People touch and bump a robot's forearm, so it is closed by two half covers. This is the half over the metal spine. Datum: the forearm's axis, z = 0 at elbow height, hand toward −z.

- The halves meet at x = −8; this one lies toward −x. Outside half-sizes in x and y: 24.5 × 25 at z = −31, 34.5 × 34.5 at −76, 28.5 × 27 at −181.
- Spine: outer face at x = −24, with through holes at y = ±7.5, z = −172. Screws of 2.9 mm pass on through it into the other half.
- The other half has screw posts ending at the seam, at y = ±23, z = −84.
- A heat sink, 28 mm wide, stands out to x = −47 from z = −48 to −134, and needs outside air.
- Leads enter beside a 14 mm tongue above the sink.
- The wrist bends 70° each way at z = −200.
- Loads: handling only. Ten a year.

Ten double-curved shells a year do not pay for a mould, so the cover is laser-sintered in PA12. That also lets the screw posts grow from the inside of the wall at no extra cost.

The shell is 2.2 mm thick, stiff enough for handling. It ends 0.15 mm short of the seam plane, which leaves an even gap, while the posts at y = ±23 run on to meet those of the other half. So the screws clamp post on post and do not bend the shells.

Two more posts, 8.4 mm in diameter, stand on the spine near the wrist. Their screws clamp the spine between both halves. All heads are sunk in 6 mm counterbores and can be reached from outside.

An opening 29.2 mm wide lets the heat sink stand in free air with 0.6 mm all round. Above it a 28 mm slot runs out to the elbow end, with room for the leads beside the tongue. At the other end a scallop, up to z = −168, makes way for the bending wrist.

The model, in build123d:

```python
"""Forearm spine cover."""

import math
from build123d import *

SEAM = 0.3  # gap between the halves of a cover
FOREARM = 200
WRIST_L = 38
WRIST_PLATE = 5
SPINE_X = -WRIST_L / 2 - WRIST_PLATE
SINK_W = 28
SINK_Z0 = -134
SINK_Z1 = -48
FOREARM_POSTS = [(-7.5, -172), (7.5, -172)]
COVER_WALL = 2.2
FOREARM_ROWS = [(-31, 24.5, 25, 0, 2.1), (-46, 31, 31.8, 0, 2.2), (-61, 33.7, 34.1, 0, 2.2), (-76, 34.5, 34.5, 0, 2.3), (-91, 34.5, 34, 0, 2.4), (-106, 34.1, 33.1, 0, 2.5),
                (-121, 33.4, 32, 0, 2.6), (-136, 32.4, 30.8, 0, 2.7), (-151, 31.2, 29.5, 0, 2.9), (-166, 29.9, 28.2, 0, 3.1), (-181, 28.5, 27, 0, 3.3)]
FOREARM_SPLIT = -8
SCALLOP_Z = -168
CLEARANCE = {2: 2.4, 2.5: 2.9, 3: 3.4, 4: 4.5, 5: 5.5, 6: 6.6, 8: 9}
COUNTERBORE = {2: 4.4, 2.5: 5, 3: 6, 4: 7.5, 5: 9.5}
X = Vector(1, 0, 0)
STANDING = (Align.CENTER, Align.CENTER, Align.MIN)
CUT = Mode.SUBTRACT


def frame(origin, z_dir, x_dir=None):
    return Location(Plane(origin=origin, z_dir=z_dir, x_dir=x_dir))


def rods(places, way, d, length, mode=Mode.ADD, at=Location()):
    with Locations(*[at * frame(p, way) for p in places]):
        Cylinder(d / 2, length, align=STANDING, mode=mode)


def holes(places, way, d, depth, at=Location()):
    rods(places, way, d, depth, CUT, at)


def counterbored(places, way, d, seat, depth, at=Location()):
    holes(places, way, COUNTERBORE[d], seat, at)
    holes(places, way, CLEARANCE[d], depth, at)


def block(xs, ys, zs, mode=Mode.ADD, at=Location()):
    with Locations(at * Pos(min(xs), min(ys), min(zs))):
        Box(*(abs(b - a) for a, b in (xs, ys, zs)), align=(Align.MIN,) * 3, mode=mode)


def outline(*corners):
    """A sketch through corners (u, v) or (u, v, radius)."""
    with BuildSketch() as sketch:
        Polygon(*[c[:2] for c in corners], align=None)
        for u, v, radius in (c for c in corners if len(c) == 3):
            fillet(sketch.vertices().sort_by_distance((u, v, 0))[0], radius)
    return sketch.sketch


def rounded(u0, u1, v0, v1, radius):
    return outline((u0, v0, radius), (u1, v0, radius), (u1, v1, radius), (u0, v1, radius))


def prism(sketch, axis, span, mode=Mode.ADD, at=Location()):
    """Extrudes a sketch over a span along X (drawn in y, z), Y (in x, z) or Z (in x, y)."""
    low, high = sorted(span)
    plane = {"X": Plane.YZ.offset(low), "Y": Plane.XZ.offset(-high), "Z": Plane.XY.offset(low)}[axis]
    place = at * plane.location
    extrude(place * sketch, high - low, dir=Plane(place).z_dir, mode=mode)


def smooth(rows, wall=0.0, mode=Mode.ADD):
    """Lofts a cover through its rows; with a wall, the room inside it, which runs out past both ends."""
    sections = []
    for k, (z, half_x, half_y, y, fullness) in enumerate(rows):
        z += 0.3 * bool(wall) * ((k == 0) - (k == len(rows) - 1))
        turns = [math.radians(7.5 + 15 * i) for i in range(24)]
        radii = [(abs(math.cos(t)) ** fullness + abs(math.sin(t)) ** fullness) ** (-1 / fullness) for t in turns]
        points = [((half_x - wall) * r * math.cos(t), y + (half_y - wall) * r * math.sin(t), z) for t, r in zip(turns, radii)]
        sections.append(Face(Wire([Edge.make_spline(points, periodic=True, parameters=list(range(25)))])))
    loft(sections, mode=mode)


def posts(rows, places, way, d):
    """Posts that run from the places into the wall of a cover."""
    with BuildPart(mode=Mode.PRIVATE) as part:
        rods(places, way, d, 60)
        smooth(rows, COVER_WALL / 2, Mode.INTERSECT)
    return part.part


def forearm_shell(way):
    smooth(FOREARM_ROWS)
    smooth(FOREARM_ROWS, COVER_WALL, CUT)
    block((FOREARM_SPLIT + way * SEAM / 2, -way * 60), (-60, 60), (-FOREARM, 0), CUT)
    prism(outline((-19, -183), (-11, SCALLOP_Z, 5), (11, SCALLOP_Z, 5), (19, -183)), "Y", (-60, 60), CUT)  # scallops in which the wrist bends


FOREARM_SEAT = SPINE_X - 2.5
FOREARM_LUGS = [(y, -84) for y in (-23, 23)]

with BuildPart() as cover:
    forearm_shell(-1)
    lugs = [(FOREARM_SPLIT + SEAM / 2, *p) for p in FOREARM_LUGS]
    add(posts(FOREARM_ROWS, [(SPINE_X, *p) for p in FOREARM_POSTS] + lugs, -X, 8.4))
    counterbored([(FOREARM_SEAT - 10, *p) for p in FOREARM_POSTS], X, 3, 10, 10 + SPINE_X - FOREARM_SEAT)
    counterbored([(x - 30, y, z) for x, y, z in lugs], X, 3, 27, 30)
    prism(rounded(-SINK_W / 2 - 0.6, SINK_W / 2 + 0.6, SINK_Z0 - 0.6, SINK_Z1 + 0.6, 1), "X", (-60, -10), CUT)
    block((-60, -10), (-SINK_W / 2, SINK_W / 2), (SINK_Z1, -20), CUT)  # the leads come in here, beside the spine's tongue

result = cover.part
```
